We need the housing round a turbocharger's compressor wheel: it takes air in along the shaft, gathers it after the wheel and sends it out sideways at 2 bar and up to 200 C, 0.3 kg/s. Datum is the housing's base face.

- Backplate: a 159.9 mm rim enters 6 mm and forms the diffuser's back wall. An O-ring in its edge, 3.2 mm in, seals on your bore.
- Clamp plates: eight M8 bolts on an 87 mm radius, 45 degrees apart, reach 11.8 mm in. Pressure pulls with 4.0 kN.
- Wheel: 82 mm at the rim, where the blades reach 10.5 mm from the datum; they curve at 10.5 mm radius into a 58 mm eye that ends at 35 mm. Clear them by 0.5 mm. The diffuser is 5 mm wide.
- Hoses: 101.6 mm in; 60 mm out, its axis 39 mm from the datum and 66 mm off the shaft.

Room: 120 mm ahead of the base, 150 mm to the outlet side. 20,000 a year.

A closed scroll can't be machined, so it needs a core. I cast the housing in A356 aluminium in a steel die, with a sand core for scroll, diffuser slot and outlet. The die parts on the scroll's widest line.

The scroll grows steadily round the wheel, as more air joins it, and ends in a 52 mm outlet bore behind a 4.5 mm wall. Air leaves there at about 60 m/s. The outside of the outlet is 61 mm with a low bead to hold the hose. The inlet's seat is 101.6 mm, 30 mm long and also beaded. Inside, it narrows from 94 mm to a 59 mm throat, which gives the eye its 0.5 mm.

The backplate's bore is turned to 160 mm, with a 20 degree lead-in 1.7 mm deep so that the O-ring isn't cut; the ring seals just beyond it. Eight bosses are tapped M8, 13.5 mm deep, so the bolts never touch bottom.

The part in build123d (millimetres):

```python
"""Compressor housing. The shaft is the z axis; the base face, the brief's datum, is z = 180, and the inlet points up."""

from functools import cache
from math import copysign, cos, pi, radians, sin
from build123d import *

CUT = Mode.SUBTRACT
STOCK, DRAFT = 2, 1.2  # on machined faces of castings; degrees
PITCH = {3: 0.5, 5: 0.8, 6: 1, 8: 1.25, 18: 1.5}
BREAK = 0.3  # chamfer on the cut edges that a hand meets
Z_BACK = 176
Z_BASE = 180
Z_TOP = 273
TIP_GAP = 0.5
INDUCER_R = 29
SHROUD_ROUND = 10
RIM_R = 80
Z_DIFFUSER = (186, 191)
SLOT = (68, 77)
RIM_LEAD_IN = (0.6, 1.7)
BASE_R, BOLT_R, BOLT_ANGLES, Z_BOSS, Z_WIDEST = 85, 87, range(-155, 205, 45), 208, 210
INLET_R, BEAD, Z_BEAD, Z_HOSE, MOUTH_R = 50.8, 1.2, 269, 239, 47  # 4 inch hose seat
Z_CONE, Z_THROAT, Z_WEB = 250, 222, 200  # the inlet narrows to the wheel; the casting's web
OUTLET_Y, Z_OUTLET, OUTLET_R, OUTLET_X, AIR_WALL = -66, 219, 30.5, (-102, -130), 4.5  # 60 mm hose seat
COMPRESSOR_SKIN = [(a, r, w, Z_WIDEST, up, down, 2.3) for a, r, w, up, down in [
    (200, 71.5, 10.5, 6, 17), (180, 71.5, 12, 10, 17.5), (135, 72, 15, 16, 18), (90, 71.5, 17.5, 21, 18), (45, 71, 19.5, 24, 18),
    (0, 70, 21, 26, 18), (-45, 69, 23, 28, 18), (-90, 68, 24.5, 30, 19)]]
OUTLET_SKIN = [(-35, -67, 26.5, 212, 30.5, 21.5, 2.2), (-70, OUTLET_Y, 28.3, 216, 29.7, 26, 2.05), (-105, OUTLET_Y, 29.5, Z_OUTLET, 29.5, 29.5, 2)]
PORT_BOSS, Z_PORT_BOSS = (-85, OUTLET_Y), 252.5  # blank, for a boost take-off
OUTLET_WEB = (-87.5, -28, -50, -34)  # fills the gap behind the outlet
BOSS_BLENDS = {-110: 2, -65: 3.5, -20: 1.6, 25: 3, 70: 3}
HOSE_EDGE = (53.5, Z_HOSE, -50, 235)
BASE_EDGES = [(BASE_R - 0.7, Z_BASE, a + 8, a + BOLT_ANGLES.step - 8) for a in BOLT_ANGLES[3::2]]  # the name pad covers the fourth gap


def polar(r, angle):
    return r * cos(radians(angle)), r * sin(radians(angle))


def outline(points):
    """A face through points (x, y) or (x, y, corner radius)."""
    face = Face(Wire.make_polygon([p[:2] for p in points]))
    for x, y, radius in (p for p in points if len(p) == 3):
        face = face.fillet_2d(radius, [face.vertices().sort_by_distance((x, y, 0))[0]])
    return face if face.normal_at().Z > 0 else -face


def turned(points):
    """The outline (r, z), revolved about z."""
    return Solid.revolve(Plane.XZ * outline(points), 360, Axis.Z)


def ring(inner, outer, z0, z1):
    return turned([(inner, z0), (outer, z0), (outer, z1), (inner, z1)])


def tapped(at, along, d, depth):
    """A blind thread, drilled two pitches deeper."""
    core = d - PITCH[d]
    return Plane(at, z_dir=along) * turned([(0, 0), (d / 2, 0), (d / 2, depth), (core / 2, depth), (core / 2, depth + 2 * PITCH[d]), (0, depth + 2 * PITCH[d] + 0.18 * core)])


def edge_break(r, z, start, end, up=1):
    """What a chamfer takes off a round outer edge between two angles; up is -1 if its face looks down."""
    corner = outline([(r - BREAK - 1, z + up), (r + 1, z + up), (r + 1, z - up * (BREAK + 1))])
    return Rot(0, 0, start) * Solid.revolve(Plane.XZ * corner, end - start, Axis.Z)


def oval(x, y, angle, half, z, up, down, fullness):
    """An upright section about (x, y, z) that lies along angle."""
    bulge = lambda v: copysign(abs(v) ** (2 / fullness), v) if abs(v) > 1e-9 else 0
    turns = [pi + k * pi / 8 for k in range(16)]
    points = [Vector(x, y, z + bulge(sin(t)) * (up if sin(t) > 0 else down)) + Vector(*polar(half * bulge(cos(t)), angle)) for t in turns]
    return Wire([Edge.make_spline(points, periodic=True, parameters=list(range(17)))])


def halved(rows):
    """The rows, and one halfway between each two."""
    return [rows[0]] + [row for a, b in zip(rows, rows[1:]) for row in ([(u + v) / 2 for u, v in zip(a, b)], b)]


def scroll(rows, wall=0):
    """Sections round the shaft."""
    return [oval(*polar(r, a), a, w - wall, z, up - wall, down - wall, n) for a, r, w, z, up, down, n in halved(rows)]


def air_scroll(wall=0):
    """Sections of the compressor's scroll and its outlet."""
    return scroll(COMPRESSOR_SKIN, wall) + [oval(x, y, -90, w - wall, z, up - wall, down - wall, n) for x, y, w, z, up, down, n in halved(OUTLET_SKIN)]


def drafted(face, z, *ends):
    """The plan at level z, drawn out with draft to the other levels."""
    halves = [Solid.extrude_taper(face, (0, 0, abs(end - z)), DRAFT) for end in ends]
    halves = [Pos(0, 0, z) * (half if end > z else half.mirror(Plane.XY)) for half, end in zip(halves, ends)]
    return halves[0].fuse(*halves[1:]) if halves[1:] else halves[0]


def block(x0, x1, y0, y1, *radius):
    return outline([(x0, y0, *radius), (x1, y0, *radius), (x1, y1, *radius), (x0, y1, *radius)])


NAME_PAD, TOP_LUG, Z_LUG = block(-6, 15, -95.5, -80, 2), Rot(0, 0, -31) * block(72, 90, -9.5, 9.5, 3), 245


@cache
def compressor_casting():  # the scroll meets its base without a blend
    """The compressor housing as the die forms it; a web across the bore carries the feeder."""
    bottom, top, throat = Z_BASE - STOCK, Z_TOP + STOCK, INDUCER_R + TIP_GAP - 1.5
    (x0, x1), (shoulder, diffuser) = OUTLET_X, (z - 1.5 for z in Z_DIFFUSER)
    with BuildPart() as part:
        add(turned([(0, bottom), (BASE_R - 0.7, bottom), (BASE_R, Z_WIDEST - 3), (BASE_R - 5, Z_WIDEST + 1.5), (INLET_R + 3, Z_WIDEST + 10, 2), (INLET_R + 2, top), (0, top)]))
        add(Solid.make_loft(air_scroll()))
        add(drafted(block(*OUTLET_WEB, 2), Z_BOSS - 2, Z_OUTLET + 2))
        add(Plane((0, OUTLET_Y, Z_OUTLET), z_dir=(-1, 0, 0)) * turned([
            (0, -x0), (OUTLET_R, -x0, 0.6), (OUTLET_R, -x1 - 6), (OUTLET_R + BEAD, -x1 - 4, 2), (OUTLET_R + BEAD, -x1, 2), (0, -x1)]))
        for angle in BOLT_ANGLES:
            add(Rot(0, 0, angle) * Pos(BOLT_R, 0) * Rot(0, 0, 180) * turned([(0, bottom), (7.4, bottom), (8, Z_BOSS, 1.5), (0, Z_BOSS)]))
            if angle in BOSS_BLENDS:
                fillet(part.edges(Select.NEW), BOSS_BLENDS[angle])
        for pad, blend in ((drafted(NAME_PAD, Z_BOSS, Z_BASE + 1), 1.5), (drafted(TOP_LUG, Z_WIDEST + 1, Z_LUG), 2)):
            add(pad.fillet(1.2, pad.edges().group_by(Axis.Z)[-1]))
            fillet(part.edges(Select.NEW), blend)
        add(Pos(*PORT_BOSS) * turned([(0, 240), (9.6, 240), (9, Z_PORT_BOSS, 1.5), (0, Z_PORT_BOSS)]))
        fillet(part.edges(Select.NEW), 1.5)
        with BuildSketch(Plane.XZ.offset(70)):
            add(outline([(-86.3, 208), (-85.8, 191, 6), (-73.2, 191, 6), (-72.7, 208)]))
        extrude(amount=20)
        add(turned([(0, bottom), (RIM_R - 1, bottom), (RIM_R - 1.5, shoulder), (SLOT[0] + 4, shoulder), (SLOT[0] + 4, diffuser), (0, diffuser)]), mode=CUT)
        add(turned([(0, Z_WEB), (throat - 0.2, Z_WEB, 3), (throat + 0.4, Z_THROAT, 20), (MOUTH_R - 0.7, Z_CONE, 20), (MOUTH_R, top), (0, top)]), mode=CUT)
    return part.part


@cache
def air_core():
    """Diffuser slot, scroll and outlet, with their prints."""
    with BuildPart() as part:
        add(Solid.make_loft(air_scroll(AIR_WALL)[1:]))
        add(turned([(SLOT[0], Z_BASE - 12), (SLOT[1], Z_BASE - 12), (SLOT[1], Z_WIDEST - 5, 4), (SLOT[0], Z_WIDEST - 5, 4)]))
        add(Plane((0, OUTLET_Y, Z_OUTLET), z_dir=(-1, 0, 0)) * ring(0, OUTLET_R - AIR_WALL, -OUTLET_X[0], 20 - OUTLET_X[1]))
        add(Pos(*polar(BOLT_R, BOLT_ANGLES[1])) * turned([(0, Z_BASE), (8, Z_BASE), (8, Z_BASE + 21, 5), (0, Z_BASE + 21)]), mode=CUT)  # keeps a wall over the bolt's hole
    return part.part


throat, (z0, z1) = INDUCER_R + TIP_GAP, Z_DIFFUSER
with BuildPart() as part:
    add(compressor_casting())
    add(air_core(), mode=CUT)
    add(turned([(0, Z_BACK), (110, Z_BACK), (110, Z_BASE), (RIM_R + RIM_LEAD_IN[0], Z_BASE), (RIM_R, Z_BASE + RIM_LEAD_IN[1]), (RIM_R, z0), (SLOT[0] + 3, z0), (SLOT[0] + 3, z1),
                (throat, z1, SHROUD_ROUND), (throat, Z_THROAT + 4), (0, Z_THROAT + 4)]), mode=CUT)
    add(turned([(MOUTH_R - 1, Z_TOP - 1 - BREAK), (MOUTH_R + BREAK, Z_TOP), (INLET_R + BEAD - 0.8, Z_TOP), (INLET_R + BEAD, Z_TOP - 0.8),
                (INLET_R + BEAD, Z_BEAD + BREAK), (INLET_R + BEAD - BREAK, Z_BEAD), (INLET_R, Z_BEAD), (INLET_R, Z_HOSE),
                (INLET_R + 12, Z_HOSE), (INLET_R + 12, Z_TOP + 5), (MOUTH_R - 1, Z_TOP + 5)]), mode=CUT)
    add([edge_break(*HOSE_EDGE), *[edge_break(*edge, up=-1) for edge in BASE_EDGES]], mode=CUT)
    add([tapped((*polar(BOLT_R, angle), Z_BASE), (0, 0, 1), 8, 13.5) for angle in BOLT_ANGLES], mode=CUT)

result = part.part
```
